- Two of these lift a shear's clamp bar off the sheet: each is fixed in the bar, passes up through a lug on the fixed beam, and is pushed up by a coil spring standing in that lug.
- Heights are from the stud's seat on the raised bar, which has an M8 thread 17 mm deep.
- Lug: underside at 2, top at 32, with an 11 hole. The spring stands in a 17 pocket, its foot at 7 in one lug and at 13 in the other.
- Spring: 16 outside, 12 inside, 40 long when free, 9.9 N/mm. With the bar raised, it should push with about 50 N in the first lug and 110 N in the second.
- The bar moves down by up to 8.1.
- Above the lug there is a round room, 28 across.
- Fitted from above with a screwdriver. Needed: 600 a year.

Both springs can work against one length of stud. For 50 N the first must be pressed to 40 - 5 = 35 mm, and 7 + 35 = 42. For 110 N the second must be 29 long, and 13 + 29 = 42 again. So the head's underside lies 42 above the seat.

A shoulder fixes that length. The shank is 10 in diameter and stops on the bar, where the M8 thread begins, so there is nothing to adjust. It clears the lug's hole by 0.5 all round and guides the spring from inside.

The head is 24 across, wider than the spring and its pocket, and fits the 28 room. With the bar fully down it is still 42 - 8.1 - 32 = 1.9 above the lug.

The largest pull is (11 + 8.1) x 9.9 = 190 N, or 190 / 29 = 6.5 MPa in the groove behind the thread. Plain C45, turned from bar and blackened, is enough. The domed head has a 2 mm screwdriver slot.

CAD program (build123d, mm):

```python
"""Spring stud. Origin: under its head."""

from build123d import *

STUD_D, STUD_HEAD_D, STUD_HEAD_H, STUD_HEAD_Z = 10, 24, 5, 835
STUD_THREAD_L, STUD_SLOT_W, STUD_SLOT_DEEP = 14, 2, 2.5
NOTCH_FLOOR = 793
STUD_SHOULDER = NOTCH_FLOOR - STUD_HEAD_Z
PITCH = {3: 0.5, 5: 0.8, 6: 1, 8: 1.25, 10: 1.5, 12: 1.75, 16: 2, 20: 2.5}
RELIEF_W = 3  # at the end of a thread


def block(xs, ys, zs, mode=Mode.ADD):
    with Locations((sum(xs) / 2, sum(ys) / 2, sum(zs) / 2)):
        Box(*(abs(b - a) for a, b in (xs, ys, zs)), mode=mode)


def round_corners(sketch, corners):
    """Fillets the sketch at each corner (x, y, radius)."""
    for x, y, radius in corners:
        fillet(sketch.vertices().sort_by_distance((x, y, 0))[0], radius)


def outline(plane, *corners):
    """A polygon on the plane; a corner (x, y, radius) is rounded."""
    points = [corner[:2] for corner in corners]
    if sum(a[0] * b[1] - a[1] * b[0] for a, b in zip(points, points[1:] + points[:1])) < 0:
        points.reverse()
    with BuildSketch(plane) as sketch:
        Polygon(*points, align=None)
        round_corners(sketch, [corner for corner in corners if len(corner) == 3])
    return sketch.sketch


def oblong(plane, us, vs, radius=None):
    """A rectangle between two pairs of limits."""
    (u0, u1), (v0, v1) = us, vs
    return outline(plane, *[(u, v, radius) if radius else (u, v) for u, v in ((u0, v0), (u1, v0), (u1, v1), (u0, v1))])


def thread_relief(d, pitch, start):
    """Cuts the groove into which an outside thread on the z axis runs out."""
    revolve(oblong(Plane.XZ, (d / 2 - 0.75 * pitch, d / 2), (start, start + RELIEF_W)), mode=Mode.SUBTRACT)


def spring_stud_section():
    tip = STUD_SHOULDER - STUD_THREAD_L
    return outline(Plane.XZ, (0, tip), (3, tip), (4, tip + 1), (4, STUD_SHOULDER), (STUD_D / 2, STUD_SHOULDER), (STUD_D / 2, 0, 0.6),
                   (STUD_HEAD_D / 2, 0), (STUD_HEAD_D / 2, STUD_HEAD_H - 2), (5, STUD_HEAD_H, 10), (0, STUD_HEAD_H))


with BuildPart() as stud:
    revolve(spring_stud_section())
    thread_relief(8, PITCH[8], STUD_SHOULDER - RELIEF_W)
    # For a screwdriver
    block((-STUD_HEAD_D, STUD_HEAD_D), (-STUD_SLOT_W / 2, STUD_SLOT_W / 2), (STUD_HEAD_H - STUD_SLOT_DEEP, STUD_HEAD_H), Mode.SUBTRACT)

result = stud.part
```
